Four uprights stand in the corners of a welded steel cabinet, behind its front and rear walls. Side panels are screwed to them, and neighbouring benches are bolted to the front pair so that the cabinet cannot tip.

- Height available between the rounded corners of floor and roof: 1,066 mm.
- From the side panel's inner face there are 22.5 mm inward before the store's wall.
- On the middle of the outer face, measured from the lower end: M4 panel screws at 93, 533 and 973 mm; M6 bench bolts at 65 and 385 mm.
- All threads must be fitted from outside, as the inside is closed off.
- Each bench bolt carries up to 110 N across its axis.
- 80 posts a year, preferably all alike.

Square tube suits this part: it gives a flat face for the panel, flat sides to weld to the walls, and enough depth for blind threads. I take 20 × 20 × 2 mm in S235, which leaves 2.5 mm to the store's wall. It is sawn to 1,066 mm, so it ends where the corner bends begin.

A 2 mm wall is too thin for a useful M4 or M6 thread, so the holes take blind rivet nuts: 6 mm for the panel screws and 9 mm for the bench bolts. A 14 mm long M6 rivet nut fits in the 18 mm between the outer face and the far wall.

Only the outer wall is drilled. All holes lie on its centreline, so turning the post half round makes a left one into a right one. The rear posts carry the two bench holes unused, which saves a second version.

CAD program (CadQuery, mm):

```python
"""Post. The origin is in the middle of the tube, so its lower end is at z = -533; the drilled outer face looks toward +X."""

import cadquery as cq

SIDES = (-1, 1)

CAB_Z0, CAB_Z1, CAB_R = 95, 1185, 12
CAB_MID = (CAB_Z0 + CAB_Z1) / 2
POST = 20
POST_WALL = 2
RIVET_NUT_D = 6
POST_L = CAB_Z1 - CAB_Z0 - 2 * CAB_R
PANEL_SCREW_Z = (-440, 0, 440)
PLUG_H = 4
FRAME_Z = 660
LEG_L = FRAME_Z - PLUG_H
TIE_DROP = 160
TIE_NUT_D = 9
BENCH_TIES = [PLUG_H + LEG_L / 2 + s * TIE_DROP for s in SIDES]


def holes(d, points):
    return cq.Workplane("YZ").pushPoints(points).circle(d / 2).extrude(POST / 2)


bore = cq.Workplane("XY").box(POST - 2 * POST_WALL, POST - 2 * POST_WALL, POST_L)

result = (
    cq.Workplane("XY")
    .box(POST, POST, POST_L)
    .edges("|Z")
    .fillet(POST_WALL)
    .cut(bore)
    .cut(holes(RIVET_NUT_D, [(0, z) for z in PANEL_SCREW_Z]))
    .cut(holes(TIE_NUT_D, [(0, z - CAB_MID) for z in BENCH_TIES]))
)
```
